- Cushions the outside of the right thigh against bed rails, benches and crates.
- Datum: the floor midway between the feet; x to the right, y forward.
- It is bonded to tights 1 mm thick over the thigh. The thigh's outer side, back and front lie at:
  - height 935: x 152, y -88 and 109
  - height 835: x 182, y -125 and 103
  - height 740: x 193, y -80 and 96
  - height 660: x 196, y -66 and 86
- In front of the pad a 4 mm air tube runs up the thigh, through webbing loops 15 mm high. They are sewn to the tights at x 193, y 28, height 692, at x 178, y 46, height 820 and at x 163, y 16, height 912. The pad must clear them.
- Area to protect: at least 160 mm high and 75 mm wide, centred on height 810, y -10.
- It mustn't stand out more than 18 mm, or its edge catches the swinging arm.
- Worn all day over a moving hip, with sweat and knocks; no pull from straps.
- 60 a year.

A cushion on a curved, moving thigh needs thickness in the middle and a thin, flexible edge for the bond. So I make two levels in one piece of foam. An oval cushion of 164 by 76 mm stands on a patch of 3.5 mm. It is 12 to 15 mm thick over most of its area, but about 16.3 mm at its lower back edge, where the thigh curves away: inside the 18 allowed.

The patch is some 230 mm high and 130 mm wide, and reaches further back than the cushion. Its extra area spreads the bond, and it bends with the cloth where the full thickness would peel.

The front sets the cushion's size. With one of 180 by 88 mm, the patch shows by some 5 mm at most along the cushion's front, and between heights 850 and 890 the cushion overhangs it by up to 4 mm, so a thick edge sits straight on the cloth and can peel. Such a cushion also stands some 3 mm in the air tube's way. At 164 by 76 mm it still covers the area asked. The patch shows all round, but by only 1 to 2 mm at its narrowest, near height 865, and the tube is clear. That narrow spot stays the first place to look for peeling.

The inner face follows the thigh over its tights, so the pad lies flat without being forced. The cushion's crown is a barrel, curved at 172 mm round the leg and 912 mm along it. Its rim is rounded by 7 mm, so that things slide off.

Foam pressed hot in a two-part mould gives both curved faces and both levels in one step. The left thigh needs a mirrored mould.

The part in FreeCAD (millimetres):

```python
"""Right hip pad, in its patch's own frame: x runs forward, y up and z to the right, turned 18 degrees clockwise as seen from above.
The origin lies at x 133, y -43, height 810 from the brief's datum; HIP_PATCH_AT * result puts the pad in its place on the thigh."""

import math
import FreeCAD as App
import Part
from FreeCAD import Vector

X, Y, Z = Vector(1, 0, 0), Vector(0, 1, 0), Vector(0, 0, 1)

KNEE = (148, 0, 500)
WAIST = (-136, 136, -76, 112, 2.9, 2.6)
KNEE_SEAM = (KNEE[2], 91, 203, -54, 64, 2.1, 2.1)  # thigh and calf are two tubes
THIGH = [KNEE_SEAM, (570, 78, 198, -56, 72, 2.1, 2.1), (660, 52, 196, -66, 86, 2.1, 2.1), (740, 26, 193, -80, 96, 2.1, 2.1),
         (795, 8, 188, -102, 101, 2.1, 2.2), (835, -10, 182, -125, 103, 2.2, 2.3), (870, -26, 175, -134, 105, 2.3, 2.5),
         (905, -52, 165, -116, 107, 2.5, 2.6), (935, -82, 152, -88, 109, 2.6, 2.6), (962, -112, 141, -76, 111, 2.8, 2.6), (995, *WAIST)]
KNIT = 1
HIP_PAD_AT = App.Placement(Vector(188, -10, 810), App.Rotation(Z, -2) * App.Rotation(Y, 82.5))
HIP_PAD_L, HIP_PAD_W, HIP_PAD_T, HIP_PAD_EDGE_R, HIP_PAD_CURVES = 164, 76, 12, 7, (160, 900)  # at 180 by 88 it overhangs the patch in front
HIP_PATCH_T = 3.5
HIP_PATCH_AT = App.Placement(Vector(0, 0, 810), App.Rotation(Z, 72) * App.Rotation(X, 90)) * App.Placement(Vector(0, 0, 140), App.Rotation())
HIP_PATCH = [(36, 115), (-6, 100), (-32, 72), (-37, 25), (-22, -50), (0, -94), (37, -116), (72, -102), (89, -60), (87, 40), (66, 84)]


def spline(points, ways):
    """A cubic curve through the points at parameters 0, 1, 2..., with the given derivatives at its ends."""
    near, far = points[0] + ways[0] * (1 / 3), points[-1] - ways[1] * (1 / 3)
    sums = [p * 6 for p in points[1:-1]]
    sums[0] = sums[0] - near * 1.5
    sums[-1] = sums[-1] - far * 1.5
    diagonal = [3.5] + [4.0] * (len(sums) - 2) + [3.5]
    for i in range(1, len(sums)):
        sums[i] = sums[i] - sums[i - 1] * (1 / diagonal[i - 1])
        diagonal[i] -= 1 / diagonal[i - 1]
    inner = [sums[-1] * (1 / diagonal[-1])]
    for i in range(len(sums) - 2, -1, -1):
        inner.append((sums[i] - inner[-1]) * (1 / diagonal[i]))
    poles = [points[0], near, *inner[::-1], far, points[-1]]
    curve = Part.BSplineCurve()
    curve.buildFromPolesMultsKnots(poles, [4] + [1] * len(sums) + [4], [float(k) for k in range(len(points))], False, 3)
    return curve


def arch(row, side):
    """Half of a row's outline, from side to side."""
    x, y0, y1, z0, z1, above, below = row
    high, power = (z1, above) if side > 0 else (z0, below)
    turns = [(math.cos(k * math.pi / 200), round(math.sin(k * math.pi / 200), 9)) for k in range(201)]
    fine = [complex((y0 + y1) / 2 + (y1 - y0) / 2 * math.copysign(abs(c) ** (2 / power), c), high * s ** (2 / power)) for c, s in turns]
    run = [0]
    for a, b in zip(fine, fine[1:]):
        run.append(run[-1] + abs(b - a))
    points, i = [fine[0]], 0
    for k in range(1, 12):
        s = run[-1] * k / 12
        while run[i + 1] <= s:
            i += 1
        points.append(fine[i] + (fine[i + 1] - fine[i]) * (s - run[i]) / (run[i + 1] - run[i]))
    points.append(fine[-1])
    ways = [Vector(0, way * side * run[-1] / 12, 0) for way in (1, -1)]
    return spline([Vector(p.real, p.imag, x) for p in points], ways)


def even(rows):
    """Rows at even steps, on curves that pass through the given ones and never overshoot them."""
    steps = [math.hypot(b[0] - a[0], max(abs(v - u) for u, v in zip(a[1:5], b[1:5]))) for a, b in zip(rows, rows[1:])]
    rates = [[(v - u) / h for u, v in zip(a, b)] for a, b, h in zip(rows, rows[1:], steps)]
    slopes = [rates[0], *([2 * p * q / (p + q) if p * q > 0 else 0 for p, q in zip(a, b)] for a, b in zip(rates, rates[1:])), rates[-1]]
    out, count = [], max(round(sum(steps) / 10), 6 * len(rows) - 4)
    for i in range(count):
        s, k = i * sum(steps) / (count - 1), 0
        while k < len(steps) - 1 and s > steps[k]:
            s, k = s - steps[k], k + 1
        t, h = s / steps[k], steps[k]
        out.append([(1 + 2 * t) * (1 - t) ** 2 * a + t * (1 - t) ** 2 * h * p + t * t * (3 - 2 * t) * b + t * t * (t - 1) * h * q
                    for a, b, p, q in zip(rows[k], rows[k + 1], slopes[k], slopes[k + 1])])
    return out


def arches(rows, side, grow):
    """The half outlines of all rows, moved out by grow, square to the surface."""
    grid = []
    for row in even(rows):
        curve = arch(row, side)
        length = curve.length()
        spots = [0.0, *(curve.parameterAtDistance(length * j / 12, 0.0) for j in range(1, 12)), 12.0]
        line = []
        for spot in spots:
            p, way = curve.getD1(spot)
            way.normalize()
            line.append((p, way))
        grid.append(line)
    grown = []
    for k, line in enumerate(grid):
        points = []
        for (p, way), (before, _), (after, _) in zip(line, grid[max(k - 1, 0)], grid[min(k + 1, len(grid) - 1)]):
            out, climb = Vector(way.y, -way.x, 0) * side, after - before
            points.append(p + out * (grow * math.hypot(1, out.dot(climb) / climb.z)))
        step = (points[1] - points[0]).Length
        grown.append(spline(points, [line[0][1] * step, line[-1][1] * step]).toShape())
    return grown


def body(rows, grow):
    """A smooth solid through the rows."""
    outlines = [Part.Wire(list(pair)) for pair in zip(arches(rows, 1, grow), arches(rows, -1, grow))]
    return Part.makeLoft(outlines, True, False, False, 8)


def thigh_form(grow):
    return body(THIGH, grow)


def hip_form(grow):
    """The side of the hip as a barrel along X whose crown touches z = grow."""
    across, along = HIP_PAD_CURVES
    half = 0.75 * HIP_PAD_L
    end = math.sqrt((along + grow) ** 2 - half ** 2) - along + across
    left, right = Vector(-half, end, -across), Vector(half, end, -across)
    crown = Part.Arc(left, Vector(0, across + grow, -across), right).toShape()
    rest = Part.makePolygon([right, Vector(half, 0, -across), Vector(-half, 0, -across), left])
    profile = Part.Face(Part.Wire([crown, *rest.Edges]))
    return profile.revolve(Vector(0, 0, -across), X, 360)


def patch_form(grow):
    return thigh_form(KNIT + grow).transformed(HIP_PATCH_AT.inverse().toMatrix())


def hip_pad_outside():
    """The oval cushion, and the thin patch that it stands on."""
    crown, hip = hip_form(HIP_PAD_T), patch_form(HIP_PATCH_T)
    r, c, z = HIP_PAD_W / 2, (HIP_PAD_L - HIP_PAD_W) / 2, -2 * HIP_PAD_T
    slot = Part.Wire([
        Part.LineSegment(Vector(-c, -r, z), Vector(c, -r, z)).toShape(),
        Part.Arc(Vector(c, -r, z), Vector(c + r, 0, z), Vector(c, r, z)).toShape(),
        Part.LineSegment(Vector(c, r, z), Vector(-c, r, z)).toShape(),
        Part.Arc(Vector(-c, r, z), Vector(-c - r, 0, z), Vector(-c, -r, z)).toShape(),
    ])
    lump = Part.Face(slot).extrude(Vector(0, 0, 4 * HIP_PAD_T)).common(crown)
    top = max(lump.Faces, key=lambda f: f.CenterOfMass.z)
    lump = lump.makeFillet(HIP_PAD_EDGE_R, top.Edges)

    outline = Part.BSplineCurve()
    outline.interpolate([Vector(x, y, 0) for x, y in HIP_PATCH], PeriodicFlag=True)
    patch = Part.Face(Part.Wire([outline.toShape()])).extrude(Vector(0, 0, HIP_PAD_W)).common(hip)
    return lump.transformed((HIP_PATCH_AT.inverse() * HIP_PAD_AT).toMatrix()), patch


(lump, patch), hip = hip_pad_outside(), patch_form(0)
pad = lump.fuse(patch).removeSplitter().cut(hip).removeSplitter()

result = pad
Part.show(result)
```
